Each end of a servo motor's stator core needs a piece that keeps the winding off the steel and gives the wire a shape to follow. Heights count from the core's end face, radii from the shaft's axis.

- Core: bore 98 mm; twelve teeth 14.5 mm wide; slots from radius 51.5 to 73 mm with 3 mm mouths.
- Film liners, 0.35 mm thick, stand 3 mm out of the slots.
- Winding: 88 turns of 1.0 mm enamelled wire round each tooth, laid by a needle from the bore between radius 52.6 and 70.3 mm, under tension. The coil end needs 8 mm above the surface that it runs on.
- Room: 16 mm high, of which connecting leads take 3 mm; 158 mm across. The rotor, 96.6 mm across, passes through.
- Up to 130 °C in the winding, at 400 V.
- Twelve thousand are needed a year.

Heat, voltage and wire tension together suggest a glass-filled, flame-retardant PBT, injection moulded with its flat side on the parting face.

A 3 mm floor repeats the slots of the core, so the liners end flush with it. On each tooth stands a head 1.5 mm higher, with its edges rounded to 1.5 mm, because the wire would be nicked by a square corner. At the inner end of each head a 2 mm lip stops the first turns from sliding into the bore. Outside, a 2 mm wall at 154 mm diameter stands 4.7 mm behind the coils and catches any turn that slips outward. Both rise to 12.5 mm, which is 4.5 for the head and 8 for the coil, and leave 3.5 mm for the leads.

The bore is 99.4 mm, so the former stays behind the steel. Two hollows under each head, with a rib between them, keep the plastic near 2 mm there and avoid sink marks.

The part in build123d (millimetres):

```python
"""Coil former."""

import math
from build123d import *

CAST_R = 1.5
DRAFT = 1
SLOTS = 12
HALF_PITCH = 180 / SLOTS
TOOTH_W = 14.5
SLOT_TOP = 51.5
SLOT_FLOOR = 73
SLOT_R = 1.4
SLOT_MOUTH = 3  # passes the winding needle, which is 2.3 wide
FORMER_T = 3
FORMER_CROWN = 1.5  # the rounded head on each tooth
FORMER_BORE = 99.4
FORMER_D = 154
FORMER_WALL = 2
COIL_SPAN = (52.6, 70.3)  # along the tooth
COIL_END = 8
FORMER_H = FORMER_T + FORMER_CROWN + COIL_END


def tan(angle):
    return math.tan(math.radians(angle))


def level(part, z):
    """The edges of a part that lie at this height."""
    return part.edges().filter_by(lambda edge: all(abs((edge @ t).Z - z) < 0.01 for t in (0, 0.5, 1)))


def half_section(points, rounded=()):
    """The section of a round feature through points (diameter, z); those listed by number are rounded to CAST_R."""
    with BuildSketch(Plane.XZ) as section:
        Polygon(*[(d / 2, z) for d, z in points], align=None)
        if rounded:
            fillet([section.vertices().sort_by_distance((points[k][0] / 2, points[k][1], 0))[0] for k in rounded], CAST_R)
    return section.sketch


def slot_half_width(distance, inset=0.0):
    return distance * tan(HALF_PITCH) - (TOOTH_W / 2 + inset) / math.cos(math.radians(HALF_PITCH))


def slot_outline(inset=0.0):
    """A slot on the x axis, between two teeth with parallel flanks."""
    top, floor = SLOT_TOP + inset, SLOT_FLOOR - inset
    with BuildSketch() as slot:
        Polygon((top, -slot_half_width(top, inset)), (floor, -slot_half_width(floor, inset)), (floor, slot_half_width(floor, inset)), (top, slot_half_width(top, inset)), align=None)
        fillet(slot.vertices(), SLOT_R - inset)
    return slot.sketch


def slotted_ring(outside, bore):
    with BuildSketch() as ring:
        Circle(outside / 2)
        Circle(bore / 2, mode=Mode.SUBTRACT)
        with PolarLocations(0, SLOTS):
            add(slot_outline(), mode=Mode.SUBTRACT)
        with PolarLocations(SLOT_TOP, SLOTS):
            Rectangle(2 * SLOT_MOUTH + 2, SLOT_MOUTH, mode=Mode.SUBTRACT)
    return ring.sketch


def former_hollows():
    """Two in each tooth's head, with a rib between them."""
    width = (TOOTH_W - 3 * FORMER_WALL) / 2
    with BuildPart() as hollows:
        with BuildSketch():
            with PolarLocations(sum(COIL_SPAN) / 2, SLOTS, HALF_PITCH):
                with GridLocations(0, width + FORMER_WALL, 1, 2):
                    RectangleRounded(COIL_SPAN[1] - COIL_SPAN[0], width, 1)
        extrude(amount=FORMER_T + FORMER_CROWN - FORMER_WALL, taper=DRAFT)
    return hollows.part


with BuildPart() as former:
    extrude(slotted_ring(FORMER_D, FORMER_BORE), FORMER_T)
    lean = 2 * (FORMER_H - FORMER_T) * tan(DRAFT)
    inner = FORMER_D - 2 * FORMER_WALL
    revolve(half_section([(inner, FORMER_T), (FORMER_D, FORMER_T), (FORMER_D - lean, FORMER_H), (inner + lean, FORMER_H)]), Axis.Z)
    fillet(level(former, FORMER_T).sort_by(SortBy.LENGTH)[-2], 0.8)
    # on each tooth a rounded head for the wire to run over, and a lip at which the turns begin
    with BuildPart(mode=Mode.PRIVATE) as head:
        with BuildSketch(Plane.YZ.offset(COIL_SPAN[0] - 1)) as section:
            Rectangle(TOOTH_W, FORMER_T + FORMER_CROWN, align=(Align.CENTER, Align.MIN))
            fillet(section.vertices().group_by(Axis.Y)[-1], FORMER_CROWN)
        extrude(amount=COIL_SPAN[1] - COIL_SPAN[0] + 2)
        with BuildSketch(Plane.XY.offset(FORMER_T)):
            with Locations((COIL_SPAN[0], 0)):
                RectangleRounded(FORMER_WALL, TOOTH_W - 0.5, 0.5, align=(Align.MAX, Align.CENTER))
        extrude(amount=FORMER_H - FORMER_T, taper=DRAFT)
    with PolarLocations(0, SLOTS, HALF_PITCH):
        add(head.part)
    add(former_hollows(), mode=Mode.SUBTRACT)

result = former.part
```
